- Purpose: the fixed thread for a thumb screw that locks a drone's folding arm.
- Datum: the closing face of an aluminium flange, 11 mm thick, with a 9.00 mm hole through it. The other half of the hinge closes on this face, so nothing may stand proud of it.
- Screw: stainless M6 with 7 mm of thread. It enters from the closing face, and its tip ends 7.5 mm below it.
- Load: the screw pulls toward the closing face with about 640 N, at 1 N m by hand.
- Room behind the flange: a tube's sleeve lies 17.5 mm from the axis.
- Used several times a day, outdoors, with grit and rain.
- Yearly need: 400.

A stainless screw that is worked daily would gall in a stainless nut and wear a thread cut in aluminium. A turned bush of phosphor bronze avoids both.

The screw pulls toward the closing face, so the bush goes in from behind, and its 11 mm head bears on the flange's back. The pull then seats the bush instead of drawing it out: 640 N on the 31 mm² ring is 20 MPa. The press fit, 9.04 mm in 9.00, only keeps the bush from turning with the screw.

The body is 10.7 mm long in the 11 mm flange, so it ends 0.3 mm below the closing face. The M6 thread runs right through, and grit can leave at the back. Round it the body keeps a 1.5 mm wall. The head is 9 mm long.

The part in FreeCAD (millimetres):

```python
"""Lock bush. The lock screw's nut. The screw draws its head, below z = 0, against the back of the flange."""

import FreeCAD as App
import Part
from FreeCAD import Vector

FORK_FLANGE_T = 11
BUSH_PRESS = 0.04
LOCK_BOSS_D = 11
LOCK_BOSS_L = 9
LOCK_M = 6
LOCK_BUSH_D = 9
LOCK_BUSH_SINK = 0.3


def half_section(points):
    """The (radius, z) outline of a round piece, ready to revolve."""
    corners = [Vector(x, 0, z) for x, z in points]
    return Part.Face(Part.makePolygon(corners + corners[:1]))


LOCK_BUSH_L = FORK_FLANGE_T - LOCK_BUSH_SINK

r, head = (LOCK_BUSH_D + BUSH_PRESS) / 2, LOCK_BOSS_D / 2
bore = LOCK_M / 2
bush = half_section([(bore, -LOCK_BOSS_L), (head, -LOCK_BOSS_L), (head, 0), (r, 0), (r, LOCK_BUSH_L - 0.3), (r - 0.3, LOCK_BUSH_L), (bore, LOCK_BUSH_L)]).revolve(Vector(0, 0, 0), Vector(0, 0, 1), 360)

result = bush
Part.show(result)
```
